**The pivot between a vest's side arm and its hip belt**

- Datum: the centre of a 6 mm bolt in the side arm's end; distances run inwards along the stem.
- The arm's end has an 8 mm slot for this part, and a flat that can bear on it at 11 mm.
- The belt's hub turns on this part. Its 14 mm bore runs from 20 to 48 mm.
- An M6 clamp screw in the hub presses on the part at 40 mm with 2.3 kN. It must not let the hub slide off, even when eased to change the angle.
- The hub has a notch 7.8 mm wide, from 20 to 30 mm, for a stop that limits its tilt.
- At mid-tilt the notch, which runs across the stem, is turned 20 degrees from the arm's plane: one way on the left, the other on the right.
- Belt load, 96 mm along: 185 N down and 240 N fore and aft.
- 600 a year, worn against sweat and rain.

Most of this part is round, so I turn it from 7075 and mill only the tongue. Hard anodising protects the surface on which the hub turns.

The tongue is 7.9 mm thick for the arm's slot. A 20 mm collar, from 11 to 20 mm, bears on the arm's flat and sets the hub's place. The journal beyond is 13.96 mm.

A groove 6.2 mm wide and 12 mm across at its floor takes the screw's point, so the hub can tilt but can't slide off. The belt's two loads add up to 303 N. They bend the stem most where the tongue begins, with 26 N·m, or about 140 MPa.

The stop is a 3 mm pin pressed across the stem. I drill two holes, at 23 and 27 mm, turned 20 degrees opposite ways. One part then serves both sides, with the pin in the hole that suits.

CAD program (OpenSCAD, mm):

```openscad
// Buckle stem.

$fn = 96;

BUCKLE_KNOB = 40;
SIDE_PITCH = 20;
BOTH = [-1, 1];
eps = 0.01;

BUCKLE_SHOULDER = 11;
BUCKLE_COLLAR = 20;
BUCKLE_PIN = 25;
STEM = 14;
STEM_NECK = 12;
run = STEM - 0.04;

// The size of the undersize reamer for a dowel that is pressed in.
function tight(d) = d - 0.02;

// Revolves a half section of [diameter, z] about Z.
module lathe(profile) {
    rotate_extrude()
        polygon([for (p = profile) [p[0] / 2, p[1]]]);
}

module buckle_stem() {
    difference() {
        lathe([
            [0, -8], [16, -8], [20, -6], [20, BUCKLE_COLLAR],
            [run, BUCKLE_COLLAR], [run, BUCKLE_KNOB - 3.1],
            [STEM_NECK, BUCKLE_KNOB - 3.1], [STEM_NECK, BUCKLE_KNOB + 3.1],
            [run, BUCKLE_KNOB + 3.1], [run, 46], [run - 1.4, 46.7], [0, 46.7]
        ]);

        for (side = BOTH)
            translate([side > 0 ? 3.95 : -12, -12, -8 - eps])
                cube([12 - 3.95, 24, BUCKLE_SHOULDER + 8 + eps]);

        rotate([0, 90, 0])
            cylinder(d = 6.1, h = 8, center = true);

        for (side = BOTH)  // the stop pin's hole for the left and for the right arm
            translate([0, 0, BUCKLE_PIN + 2 * side])
                rotate([90, 0, side * SIDE_PITCH])
                    cylinder(d = tight(3), h = STEM, center = true);
    }
}

buckle_stem();
```
